Lower half of a robot vacuum's pull-out bin, holding dust, filter and blower. Datum: robot's centre on the floor; y rearward, z up; ± means both sides.
- Bay: x ±78.3 at y −1.7, ±95.7 at y 121; floor wings with front corners at (±120.8, 95), ended by the rear wall's radius of 158.2. Underside z 8.
- Cover at z 69.5; 2.9 mm screws at (±70, 8), (±26, 143.5), (±84.5, 86).
- Front door 125.5 wide; 2 mm hinge pins at y 14.1, z 10.2. Its gasket needs a seat at y 3.4.
- Filter 148 x 61.5 x 10, front at y 63.6, dropped in from above; rear gasket squeezed to 2.2.
- Blower duct at z 26: inlet 28 across at y 112, screws (±35, 114). Its upright wall fills the gap in the bulkhead behind the filter, 82 wide, from z 26 to the cover.
- Latch stem at (0, 146), tapering from 4.9 at z 45 to 4.4 at z 27; it is pressed 3 down. Mop clips 1.6 x 10 at y 90, outer faces at x ±64, with 0.5 barbs that catch above z 19. Contact block 9 wide at x 71, from z 62.
- 400 ml, 0.15 kg of dust; 1,600 Pa; exhaust rearward.
- 50,000 a year.

So many neighbours meet here that one ABS injection moulding is the surest way to hold them in line. All of it has to release upward or downward; only the hinge holes need slides.

The walls are over 60 mm tall and drafted on both faces. They start 2.4 mm thick and end at 1.3.

The dust room takes the space between door and filter. Behind the filter a tunnel narrows at 30° a side toward the blower's inlet.

The filter should drop in without rubbing its gasket. Its groove is therefore loose, and small wedges on the floor push the filter's foot back by 1.3 mm at the very end.

Exhaust leaves through 14 slots, 2.4 mm wide at the foot, in the rear wall. They are open at the top, so the core forms them. Together they pass over 700 mm², more than the inlet's 616.

A recess under the rear edge gives the fingers a hold.

CAD program (CadQuery, mm):

```python
"""Bin tray."""

from math import radians, tan
import cadquery as cq

WALL = 2.0
SEAM = 0.2
LEAD_IN = 0.3
DRAFT, SHALLOW = 0.5, 25.0  # shallow walls take twice the draft
TALL_WALL = 2.4  # at the root of walls that are drafted on both faces
BOSS, PILOT, CLEAR = 6.6, 2.3, 3.2  # for ST2.9 thread-forming screws
WELL = 6.8
TOWER = 10.6
PIN_FIT = 1.97
FOAM_GAP = 2.8
LAND = 0.1
FILTER_GAP = 2.2
FLAT_R = 131.0
RIM_R = 156.0
UNDER, RIM_Z, LIP_Z, TOP = 8.0, 18.0, 21.0, 78.0  # heights
FLOOR, SKIRT_Z = UNDER + WALL, LIP_Z + 0.3
POCKET_Z = 17.5  # roof of the finger recess
BAY_Y = -1.7
BAY = [(78.3, BAY_Y, 3), (95.7, 121, 12.5), (120.8, 95), (135, 106), (135, 175)]  # the seam between chassis and bin
BIN_TOP, BIN_R = 69.5, 158.2
BIN_SCREWS, BIN_TOWER_TOP = [(70, 8), (26, 143.5), (84.5, 86)], 36.0  # the third pair hangs the tray from the cover, near its sides
DOOR_X, DOOR_EDGE, HINGE_Y, KNUCKLE_R = 63.0, 16.7, 14.1, 2.2
HINGE_Z, DOOR_Y = UNDER + KNUCKLE_R, BAY_Y + SEAM
DOOR_SEAT, SILL_Z = DOOR_Y + WALL + LAND + FOAM_GAP, 13.6  # the sill roofs the door's foot
FILTER_X, FILTER_Y, BULKHEAD_Y = 74.0, (63.6, 73.6), 77.0  # about half a litre lies ahead of the filter
FILTER_SEAT = FILTER_Y[1] + LAND + FILTER_GAP
FILTER_PLAY = 0.05
WEDGE_RISE, WEDGE_RUN, WEDGE_FLAT, WEDGE_X = 1.3, 5.0, 1.5, (18, 55)  # the filter drops in free, and wedges press its gasket home at the end
SLOT_Y = FILTER_Y[0] - FILTER_PLAY - WEDGE_RISE
BLOWER_Y = 112.0
TUNNEL_X = 21.0
TUNNEL_Z = 26.0
BLOWER_SCREW = (35, 114)
GATE_X = 41.0
RECESS = (32.0, 135.0, 7.0)  # finger recess: half width, front, corner
LATCH_Y = 146.0
LATCH_SEAT = 27.0
LATCH_STEM = 4.9
CONTACT_X, CONTACT_W, CONTACT_Z = 71.0, 9.0, 62.0
GRILLE_X, GRILLE_SLOTS, GRILLE_PITCH, GRILLE_Z = 44.0, 7, 6.0, 46.0  # exhaust slots that the cover closes above
MOP_CLIP_AT, MOP_CLIP, MOP_CLIP_Z, MOP_BARB = (64, 90), (1.6, 10.0), 19.0, 0.5  # the mop plate's clips and the top of their sockets


def pair(*points):
    """Each point and its mirror image across the robot's middle."""
    return [(s * x, y) for x, y in points for s in (1, -1)]


def lean(height, angle=DRAFT):
    return height * tan(radians(angle))


def draft(z0, z1):
    return DRAFT if abs(z1 - z0) > SHALLOW else 2 * DRAFT


def oblong(x0, x1, y0, y1):
    return cq.Workplane().center((x0 + x1) / 2, (y0 + y1) / 2).rect(x1 - x0, y1 - y0)


def outline(points):
    """A polygon; a third number rounds that corner."""
    wire = cq.Wire.makePolygon([cq.Vector(p[0], p[1], 0) for p in points], close=True)
    for x, y, r in (p for p in points if len(p) > 2):
        corner = [v for v in wire.Vertices() if (v.Center() - cq.Vector(x, y, 0)).Length < 1e-4]
        wire = wire.fillet2D(r, corner)
    return cq.Workplane(obj=wire)


def symmetric(half):
    return outline([*half, *[(-p[0], *p[1:]) for p in reversed(half)]])


def both(body):
    return body.mirror("YZ", union=True)


def grown(sketch, by):
    return cq.Workplane().newObject([w for wire in sketch.vals() for w in wire.offset2D(by, "intersection")])


def taper(sketch, z0, z1, angle=None):
    """Extrudes with draft: true size at z0 and narrower at z1, or wider if the angle is negative."""
    if angle is None:
        angle = draft(z0, z1)
    if angle < 0:  # start from the wide end, which keeps the corners sharp
        sketch = grown(sketch, lean(abs(z1 - z0), -angle))
        z0, z1, angle = z1, z0, -angle
    return cq.Workplane().add(sketch.translate((0, 0, z0))).toPending().extrude(z1 - z0, taper=angle)


def holes(points, d, z0, z1):
    return cq.Workplane(origin=(0, 0, z0)).pushPoints(points).circle(d / 2).extrude(z1 - z0)


def turned(profile):
    """Revolves (r, z) points about z."""
    return cq.Workplane("XZ").polyline(profile).close().revolve(360, (0, 0, 0), (0, 1, 0))


def spun(points, profile):
    """The turned profile at each point."""
    form = turned(profile).val()
    return cq.Workplane().pushPoints(points).eachpoint(lambda loc: form.moved(loc))


def posts(points, d, z0, z1):
    """Round posts with draft: true size at z0 and narrower at z1."""
    r = d / 2 - lean(abs(z1 - z0), draft(z0, z1))
    return spun(points, [(0, z0), (d / 2, z0), (r, z1), (0, z1)])


def pilots(points, d, mouth, end):
    """Drafted holes for thread-forming screws, each with a lead-in chamfer."""
    r = (d + 0.1) / 2
    lead = LEAD_IN if end > mouth else -LEAD_IN
    narrowing = 2 * lean(abs(end - mouth))
    return spun(points, [(0, mouth), (r + LEAD_IN, mouth), (r, mouth + lead), (r - narrowing, end), (0, end)])


def bin_sides(by):
    """The flared outline of the bin's walls, without the wings of its floor."""
    (x0, y0, r), (x1, y1, _) = BAY[:2]
    return grown(symmetric([(x0, y0, r), (2 * x1 - x0, 2 * y1 - y0)]), by)


def bin_form(lift, top):
    """Profile of the bin's underside and rear wall."""
    return [(0, UNDER + lift), (FLAT_R, UNDER + lift), (RIM_R - lift / 2, RIM_Z + 0.8 * lift), (BIN_R - lift, SKIRT_Z + lift / 3), (BIN_R - lift + lean(top - SKIRT_Z), top), (0, top)]


def dust_room(by, z0, z1, angle=DRAFT):
    """A straight mouth behind the door, joined to a room that flares to the filter."""
    x, y = FILTER_X + SEAM, FILTER_Y[0] - 20
    mouth = oblong(-DOOR_X, DOOR_X, -10, y)
    flare = symmetric([(2 * DOOR_X - x, 2 * (DOOR_EDGE + 1) - y), (x, y), (x, BULKHEAD_Y)])
    return taper(grown(mouth, by), z0, z1, angle).union(taper(grown(flare, by), z0, z1, angle))


def tunnel(by=0.0, front=BULKHEAD_Y + 1):
    """It narrows at 30 deg a side from the filter to the blower's inlet."""
    r = TUNNEL_X + by
    half = (BLOWER_Y + 2 * r - front) * tan(radians(30))
    return outline([(-half, front), (half, front), (0, BLOWER_Y + 2 * r, r)])


def clip_socket(by=0.0):
    (x, y), (thick, wide) = MOP_CLIP_AT, MOP_CLIP
    return oblong(x - thick - MOP_BARB - 0.4 - by, x + by, y - wide / 2 - 0.2 - by, y + wide / 2 + 0.2 + by)


def lug(x, y, end):
    """A tower's round outline, carried on to the wall at x = end."""
    r = (TOWER - 0.8) / 2
    nose = x + r if x > end else x - r
    return cq.Workplane().moveTo(end, y - r).lineTo(x, y - r).threePointArc((nose, y), (x, y + r)).lineTo(end, y + r).close()


towers, (half, front, corner) = pair(*BIN_SCREWS), RECESS
recess = symmetric([(half, front, corner), (half, 175)])
(tower_x, tower_y), rear_tower, (side_x, side_y) = BIN_SCREWS

pan = turned(bin_form(0, BIN_TOP)).cut(turned(bin_form(WALL, BIN_TOP + 1)))

# wedges for the filter's foot
face, top = SLOT_Y + WEDGE_RISE, FLOOR + WEDGE_FLAT + WEDGE_RUN
ribs = cq.Workplane().pushPoints([(x, (SLOT_Y - 6 + face) / 2) for x in WEDGE_X]).rect(1.6, face - SLOT_Y + 6)
wedges = both(taper(ribs, FLOOR - 1, top)).intersect(
    cq.Workplane("YZ")
    .polyline([(SLOT_Y - 5, FLOOR - 1), (face + 1, FLOOR - 1), (face, FLOOR + WEDGE_FLAT), (SLOT_Y, top), (SLOT_Y - 1.5, top)])
    .close()
    .extrude(FILTER_X, both=True)
)

inside = dust_room(TALL_WALL, UNDER, BIN_TOP).cut(dust_room(0.001, UNDER - 1, TOP, -DRAFT))
for y, thick in ((SLOT_Y - TALL_WALL, TALL_WALL), (FILTER_SEAT, 3)):  # the filter's grooves
    inside = inside.union(both(taper(oblong(FILTER_X - 4, FILTER_X + 2.2, y, y + thick), UNDER, BIN_TOP)))
inside = (
    inside.union(wedges)
    .union(both(taper(clip_socket(1.6), UNDER, MOP_CLIP_Z)))
    .union(taper(tunnel(WALL), UNDER, TUNNEL_Z))
    .cut(taper(tunnel(front=BULKHEAD_Y + TALL_WALL + 0.2), UNDER - 1, TUNNEL_Z + 1, -DRAFT))
    # the bulkhead's gap, which widens upward
    .cut(taper(oblong(-GATE_X, GATE_X, BULKHEAD_Y - 2, BULKHEAD_Y + 5), UNDER - 1, TOP, -DRAFT))
    # the foot of the filter's seat
    .union(taper(oblong(3 - FILTER_X, FILTER_X - 3, FILTER_SEAT, BULKHEAD_Y + 0.5), UNDER, SILL_Z, DRAFT))
    .union(both(taper(lug(tower_x, tower_y, DOOR_X + 1), UNDER, BIN_TOWER_TOP + WALL)))
    .union(both(taper(lug(side_x, side_y, side_x + 8), UNDER, BIN_TOWER_TOP + WALL)))
    .union(posts(pair(rear_tower), TOWER - 0.8, UNDER, BIN_TOWER_TOP + WALL))
    .union(posts(pair(BLOWER_SCREW), BOSS, UNDER, TUNNEL_Z))
    .union(taper(grown(recess, WALL), UNDER, POCKET_Z + WALL))
    .union(posts([(0, LATCH_Y)], 13, UNDER, LATCH_SEAT + WALL))
    .union(both(taper(oblong(DOOR_X + 1, 81, HINGE_Y - 2.2, HINGE_Y + 2.2), UNDER, HINGE_Z + 2.6)))
    .intersect(taper(bin_sides(-1), UNDER, TOP))
)

grille = (
    cq.Workplane()
    .pushPoints([(GRILLE_X + k * GRILLE_PITCH, 145) for k in range(GRILLE_SLOTS)])
    .rect(2.4, 40)
)

tray = (
    taper(bin_sides(-SEAM), UNDER, BIN_TOP)
    .cut(taper(bin_sides(-SEAM - TALL_WALL), UNDER, TOP, -DRAFT))
    .union(inside)
    .intersect(turned(bin_form(WALL / 2, TOP)))
    .union(pan.intersect(taper(grown(symmetric(BAY), -SEAM), UNDER, TOP)))
    .cut(taper(oblong(-DOOR_X, DOOR_X, -10, DOOR_EDGE), UNDER - 1, TOP, -DRAFT))
    # sill and jambs seat the door's gasket
    .union(taper(oblong(-DOOR_X - 1, DOOR_X + 1, DOOR_SEAT, DOOR_EDGE + WALL), UNDER, SILL_Z + WALL, DRAFT))
    .union(both(taper(oblong(DOOR_X - 4.5, DOOR_X + 1.5, DOOR_SEAT, DOOR_SEAT + TALL_WALL), UNDER, BIN_TOP)))
    .cut(taper(oblong(-DOOR_X - 0.1, DOOR_X + 0.1, -10, DOOR_EDGE + 0.1), SILL_Z, UNDER - 1, -DRAFT))
    .cut(taper(oblong(CONTACT_X - CONTACT_W / 2, CONTACT_X + CONTACT_W / 2, BAY_Y - 5, BAY_Y + 3), CONTACT_Z, TOP, -DRAFT))
    .cut(taper(recess, POCKET_Z, UNDER - 1, -8))
    .cut(posts(towers, WELL, UNDER - 1, BIN_TOWER_TOP))
    .cut(holes(towers, CLEAR, BIN_TOWER_TOP - 1, TOP))
    .cut(posts([(0, LATCH_Y)], 9, POCKET_Z - 1, LATCH_SEAT))
    .cut(holes([(0, LATCH_Y)], LATCH_STEM - 0.2, UNDER, TOP))
    .cut(pilots(pair(BLOWER_SCREW), PILOT, TUNNEL_Z, FLOOR))
    .cut(both(taper(clip_socket(), MOP_CLIP_Z, UNDER, -2 * DRAFT)))
    .cut(cq.Workplane("YZ").center(HINGE_Y, HINGE_Z).circle(PIN_FIT / 2).extrude(90, both=True))
    .cut(both(taper(grille, GRILLE_Z, BIN_TOP + 1, -2 * DRAFT)))
)

result = tray
```
